A robot's forearm has to come off its upper arm at the elbow. You have the forearm's end of that joint.

The upper arm ends in a solid steel block, 25 mm wide and 25 mm deep, from 850 to 915 mm above the floor. Two 6.6 mm holes run through it from back to front, at 865 and 895 mm. The forearm is a 20 mm square steel tube that runs forward with its axis at 864 mm. It will be welded to your part and cut to suit. A plastic arm shell comes down to 904 mm in front of the block, so stay below that. Screws can be reached only from behind.

The loaded tray bends the joint downward with about 24 N·m. 300 a year, indoors, inside a shell.

Since the screws come from behind, the threads have to be in this part, and it must weld to the tube. A piece of mild steel flat bar does both: 25 mm wide like the block, 16 mm thick and sawn 52 mm long. It spans 851 to 903 mm, so it misses the arm's shell by 1 mm.

Two M6 threads go through it, 14 and 44 mm above its lower edge. The load tries to open the joint at the top, about that edge. The upper screw then takes 24,000/(44 + 14²/44) = 495 N, little for an M6.

The thickness comes from the thread. An M6 × 40 screw through the 25 mm block leaves 15 mm, which the bar takes in full without the tip coming out into the tube. So thick a bar also stays flat when the tube is welded on.

The model, in FreeCAD:

```python
"""Elbow plate. Flat bar, tapped for the two screws that come through the elbow block from behind.
Drawn with its lower edge at z = 0, which is 851 mm above the floor."""

import FreeCAD as App
import Part
from FreeCAD import Vector

CORE = 25
ELBOW_PLATE_Z = (851, 903)
ELBOW_PLATE_T = 16
ELBOW_SCREWS_Z = (865, 895)

plate = Part.makeBox(CORE, ELBOW_PLATE_T, ELBOW_PLATE_Z[1] - ELBOW_PLATE_Z[0],
                     Vector(-CORE / 2, -ELBOW_PLATE_T / 2, 0))
for z in ELBOW_SCREWS_Z:
    plate = plate.cut(Part.makeCylinder(6 / 2, 2 * ELBOW_PLATE_T,
                                        Vector(0, -ELBOW_PLATE_T, z - ELBOW_PLATE_Z[0]),
                                        Vector(0, 1, 0)))

result = plate
Part.show(result)
```
